- Closes a valve port in a brass block, backs the valve's spring and limits how far its poppet lifts.
- Datum: the block's top face; depths in mm below it.
- Port: a plain recess 14.9 across to depth 2.2, for a seal, with a lead-in 15.7 across at the face; then M14 × 1 thread to depth 10.5, and a plain 13 bore to depth 12.5.
- Poppet: 8 mm square with corners on a 10.3 circle. Closed, its back is at depth 14. It must lift 2.5 and no further.
- Spring: 8 outside. It needs 18 between the poppet's back and its seat, shim included, and pushes with up to 45 N at full lift.
- Neighbouring ports carry hexagons of up to 17 mm, 21 away along the row. Beside one of the two ports that take this plug stands a solenoid valve, whose coil is 24 across and begins 12 above the face.
- Helium with traces of oil at up to 2.4 MPa, about 420 N on the seal's area.
- 600 a year. It must come out again for setting.

The spring needs 18 mm, but the poppet's back is only 14 mm below the face. So its seat has to lie 4 mm above the block, inside the plug's head. I bore a 9 mm well 15.5 mm deep up into a 17 mm hexagon that stands 8 mm high, leaving 4 mm of brass on top.

The plug's inner end is the lift stop. It lies at depth 11.5, exactly 2.5 mm from the closed poppet, and its rim catches the poppet's four corners while the spring works inside.

Under the head a 12.5 mm neck leaves 1.2 mm to the recess's wall. An O-ring of 1.5 mm cord is squeezed there by a fifth, and the hexagon seats metal to metal. The seal doesn't depend on torque, which suits a plug removed for shimming. Beside the solenoid valve, though, the plug can't come out alone. Its corners turn at a radius of 9.8 mm and the coil's is 12 mm, 0.8 mm too much for the 21 mm between them, and they meet when the head has risen about 4 mm, with thread still engaged. Unscrew the solenoid valve first.

The thinnest wall is 1.75 mm at the neck: 465 N of gas and spring over 59 mm² is about 8 MPa. Tightening pulls harder, because the head seats on metal: 10 N·m draws about 3.6 kN through the neck, or 60 MPa. The brass bears that, but not a heavy pull on a long spanner, so tighten to 10 N·m with a torque wrench. Free-cutting brass turns quickly from hexagon bar.

The part in FreeCAD (millimetres):

```python
"""Valve plug, head down: z = 0 is the closed poppet's back, 14 below the block's top face, and z grows into the block."""

import math

import FreeCAD as App
import Part
from FreeCAD import Vector

MOUTH = -14
PORT_THREAD = 14
SEAL_W = 2.2
NECK_D = 12.5
LIFT = 2.5
PLUG_AF = 17
PLUG_TOP = -22
SPRING_SEAT = -18
SPRING_ROOM = 9


def turned(profile, flats=None, sides=6):
    """A profile of (diameter, z) revolved, from round bar or from bar with flats."""
    points = [Vector(d / 2, 0, z) for d, z in profile]
    face = Part.Face(Part.makePolygon(points + points[:1]))
    part = face.revolve(Vector(0, 0, 0), Vector(0, 0, 1), 360)
    if flats:
        radius = flats / 2 / math.cos(math.pi / sides)
        turn = math.radians(45 * (sides == 4))
        angles = [turn + 2 * math.pi * i / sides for i in range(sides)]
        corners = [Vector(radius * math.cos(a), radius * math.sin(a), -60) for a in angles]
        bar = Part.Face(Part.makePolygon(corners + corners[:1])).extrude(Vector(0, 0, 120))
        part = part.common(bar).removeSplitter()
    return part


def hexagon(flats, z0, z1):
    """The outline of a hexagon with its corners chamfered at both ends."""
    return [(flats - 0.4, z0), (flats + 3.6, z0 + 1.2), (flats + 3.6, z1 - 1.2), (flats - 0.4, z1)]


PLUG_END = [(NECK_D, MOUTH), (NECK_D, MOUTH + SEAL_W), (PORT_THREAD, MOUTH + SEAL_W), (PORT_THREAD, MOUTH + 8.25),
            (NECK_D, MOUTH + 9), (NECK_D, -LIFT - 0.3), (NECK_D - 0.6, -LIFT)]

well = [(SPRING_ROOM, -LIFT), (SPRING_ROOM, SPRING_SEAT), (0, SPRING_SEAT)]

result = turned([(0, PLUG_TOP), *hexagon(PLUG_AF, PLUG_TOP, MOUTH), *PLUG_END, *well], PLUG_AF)
Part.show(result)
```
